- One of four posts that hang a drone's spray tank under its frame.
- Datum: the underside of the frame plate, z downward.
- Frame plate: 2.5 mm thick, with a 5.5 mm hole; an M5 x 12 screw comes from above.
- The tank's bracket: 3 mm thick, at z = 81.5, with an M5 x 12 screw from below.
- On the way the post passes the hull's floor, whose outer face is at z = 56.5, through a rubber grommet with a 10 mm bore. The hull is lifted over the post from below, once the post is screwed to the plate.
- The lower screw is tightened with the hull in place, so the post must then be kept from turning.
- Loads on each post: 68 N pull, and 16 N sideways acting 111 mm below the plate.
- Wet with farm chemicals. 240 a year.

The grommet decides the diameter: a 10 mm shank fills its bore. It isn't squeezed there, so the fit alone doesn't seal: a bead of silicone must go round the shank at the grommet once the hull is up. The sideways load gives 16 N x 111 mm = 1.8 N m at the plate. Even with a threaded hole up its middle the shank sees only about 20 MPa, so 6061-T6 is enough.

That moment must also get into the frame plate, and a 10 mm end would bear on a small patch round its hole. The top therefore widens to a flange 22 mm across and 3 mm thick, with a cone below it.

Both ends are tapped M5, 12 mm deep, which takes all of the 9 to 9.5 mm that the screws reach in. A 3 mm cross hole at z = 62.5 takes a tommy bar. It lies 6 mm below the hull's floor, so the post can be held from outside. The lower end has a 0.5 mm chamfer. The post is turned from bar and anodised.

The model, in FreeCAD:

```python
"""Tank post. Here z = 0 is its lower end and z points up; the frame plate's underside is at z = 81.5."""

import FreeCAD as App
import Part
from FreeCAD import Vector

ARM_Z = 594  # middle of the drone's frame above the ground
LEAD_IN = 0.5
PLATE_T = 2.5
PLATE_GAP = 50
BAY = PLATE_GAP / 2
DECK_PLATE = BAY + PLATE_T
TANK_Z = 447
POST_D = 10
TANK_BOSS_H = 8
POST_THREAD, POST_PILOT, POST_FOOT, TOMMY_AT, TOMMY_HOLE = 12, 15, (22, 3), 19, 3
STIRRUP = (20, 30, 20)
X = Vector(1, 0, 0)
Z = Vector(0, 0, 1)


def bore(shape, at, way, d, length):
    return shape.cut(Part.makeCylinder(d / 2, length, at, way))


def turned(profile):
    """A solid of revolution about z, from (diameter, z) corners."""
    points = [Vector(d / 2, 0, z) for d, z in profile]
    face = Part.Face(Part.makePolygon(points + points[:1]))
    return face.revolve(Vector(0, 0, 0), Z, 360)


POST_L = ARM_Z - DECK_PLATE - TANK_Z - TANK_BOSS_H - STIRRUP[1]

foot, thick = POST_FOOT
post = turned([(0, 0), (POST_D - 2 * LEAD_IN, 0), (POST_D, LEAD_IN), (POST_D, POST_L - thick - 3), (POST_D + 6, POST_L - thick), (foot, POST_L - thick), (foot, POST_L), (0, POST_L)])
for z, way in ((0, Z), (POST_L, -Z)):
    post = bore(post, Vector(0, 0, z), way, 4.2, POST_PILOT)
    post = bore(post, Vector(0, 0, z), way, 5, POST_THREAD)  # M5
post = bore(post, Vector(-POST_D, 0, TOMMY_AT), X, TOMMY_HOLE, 2 * POST_D)  # for a tommy bar

result = post
Part.show(result)
```
